The cap closes the clean-water tank at a mopping robot's rear left and carries all its connections. Datum: robot centre, x forward, y right; heights from the tank's flange, mm.
- Tank mouth: x −126.2 back to a radius of 166.5, y −88 to −25, corners rounded to a radius of 4, inside a locating rim 0.7 high. The tank's floor is 45.2 below the flange.
- The robot's top shell lies 10 above the flange.
- The dock fills the tank from the rear through a snap-in valve that needs a 3.6 bore, at y −40 and 4.5 high.
- A pump draws through a silicone hose, 2.5 inside, which comes from the right at x −143, 4.5 high.
- Air must get in and out through a membrane 14 across.
- The tank should empty almost fully. The joint stays closed for good and must not leak.

Everything that crosses the tank's wall is gathered in this one moulding, so the tank stays a plain cup. The cap is PC-ABS with 1.8 mm walls and is welded to the tank's flange inside the locating rim. It is 9.7 mm high without its welding ridge and passes at least 0.2 mm under the shell. A flat rim would leave nothing to melt for a tight seam, so a pointed ridge 0.5 mm high and 0.6 mm wide runs all along its middle, for ultrasonic welding. The ridge melts to a film of less than 0.1 mm across the 1.8 mm rim. Until then the locating rim guides the cap by 0.2 mm.

Two pipes hang from its roof and end 2.2 mm above the tank's floor: one for filling, one for drawing. About 3 ml stay behind. Each pipe is 8 mm thick at the root and tapers to 7 mm. Its bore tapers the other way, from 5 mm at the open end, so the long core pulls out.

Blocks under the roof join the pipes to the side connections. A 3.4 mm nipple with a 1.8 mm bore faces right and stretches the hose. The valve's 3.6 mm port faces the rear. Two slides form them. The port's block starts at x −160.6, within the curved rear wall. From x −160 it would stay up to 0.5 mm short of that wall on the side toward the robot's middle. The port would leak into the tank there, and the mould would need a blade of steel too thin to last. A 10 mm hole in the roof vents the tank and leaves a 2 mm ring for the membrane to stick to.

The part in CadQuery (millimetres):

```python
"""Clean tank cap. x and y are the brief's, but z points down to the floor, and the tank's flange lies at z = 17.

The cap is drawn at the robot's right (`left`), then mirrored to its place at the robot's left (`right`).
"""

import math

import cadquery as cq

THIN = 1.8
DRAFT = 0.6
EAR_T = 2  # thickness of the tank's flange
DECK_Z = 19
NIPPLE = (3.4, 1.8)
TANK_X, TANK_Y, TANK_R, TANK_Z = -126.2, (25, 88), 166.5, (7.3, 64)
DIP_PIPES, TANK_VENT, VENT_D = ((-143, 32.8), (-153, 40)), (-137, 72), 10
NIPPLE_X = -143
VALVE_Y = 40
VALVE_PORT = 3.6
HOSE_Z = 12.5


def tank_plan(z, by=0):
    """The tank's outline at height z, grown by `by`, ready to extrude."""
    x, y0, y1, r = TANK_X + by, TANK_Y[0] - by, TANK_Y[1] + by, TANK_R + by
    middle = (y0 + y1) / 2
    outline = (
        cq.Workplane("XY", origin=(0, 0, z))
        .moveTo(x, y0)
        .lineTo(x, y1)
        .lineTo(-math.sqrt(r**2 - y1**2), y1)
        .threePointArc((-math.sqrt(r**2 - middle**2), middle), (-math.sqrt(r**2 - y0**2), y0))
        .close()
        .val()
    )
    outline = outline.fillet2D(4 + by, outline.Vertices())
    return cq.Workplane("XY", origin=(0, 0, z)).newObject([outline]).toPending()


def tank_cap():
    """The clean cap draws water from the tank's floor through a nipple."""
    rim, ceiling, floor = DECK_Z - EAR_T, TANK_Z[0] + THIN, TANK_Z[1] - 4
    hose, valve = DIP_PIPES
    inside = cq.Workplane("XY", origin=(0, 0, ceiling))

    cap = tank_plan(rim).extrude(TANK_Z[0] - rim, taper=DRAFT)
    cap = cap.cut(tank_plan(rim, -THIN).extrude(ceiling - rim, taper=DRAFT))

    # pointed ridge along the rim's middle; it melts as the cap is welded to the flange
    ridge = tank_plan(rim, 0.3 - THIN / 2).extrude(0.5, taper=30)
    ridge = ridge.cut(tank_plan(rim, -0.3 - THIN / 2).extrude(0.5, taper=-30))
    cap = cap.union(ridge)

    pipes = inside.pushPoints(DIP_PIPES).circle(8 / 2).extrude(floor - ceiling, taper=DRAFT)
    cap = cap.union(pipes)

    block_h = HOSE_Z + 3.2 - ceiling
    hose_block = (
        inside.center(hose[0], (TANK_Y[0] + 1 + hose[1]) / 2)
        .rect(4, hose[1] - TANK_Y[0] - 1)
        .extrude(block_h, taper=DRAFT)
    )
    # the port's block starts within the curved wall
    valve_block = (
        inside.center((-160.6 + valve[0]) / 2, VALVE_Y)
        .rect(valve[0] + 160.6, 6)
        .extrude(block_h, taper=DRAFT)
    )
    cap = cap.union(hose_block).union(valve_block)

    nipple = (
        cq.Workplane("XZ", origin=(NIPPLE_X, TANK_Y[0] - 7, HOSE_Z))
        .circle(NIPPLE[0] / 2)
        .extrude(-8, taper=-DRAFT)
    )
    cap = cap.union(nipple)

    bores = (
        cq.Workplane("XY", origin=(0, 0, floor))
        .pushPoints(DIP_PIPES)
        .circle(5 / 2)
        .extrude(ceiling + 1 - floor, taper=DRAFT)
    )
    nipple_bore = (
        cq.Workplane("XZ", origin=(NIPPLE_X, hose[1], HOSE_Z))
        .circle(NIPPLE[1] / 2)
        .extrude(hose[1] - TANK_Y[0] + 7)
    )
    valve_port = (
        cq.Workplane("YZ", origin=(-170, VALVE_Y, HOSE_Z))
        .circle(VALVE_PORT / 2)
        .extrude(valve[0] + 170)
    )
    vent = (
        cq.Workplane("XY", origin=(*TANK_VENT, TANK_Z[0]))
        .circle(VENT_D / 2)
        .extrude(THIN)
    )
    return cap.cut(bores).cut(nipple_bore).cut(valve_port).cut(vent)


left = tank_cap()

right = left.mirror("XZ")

result = right
```
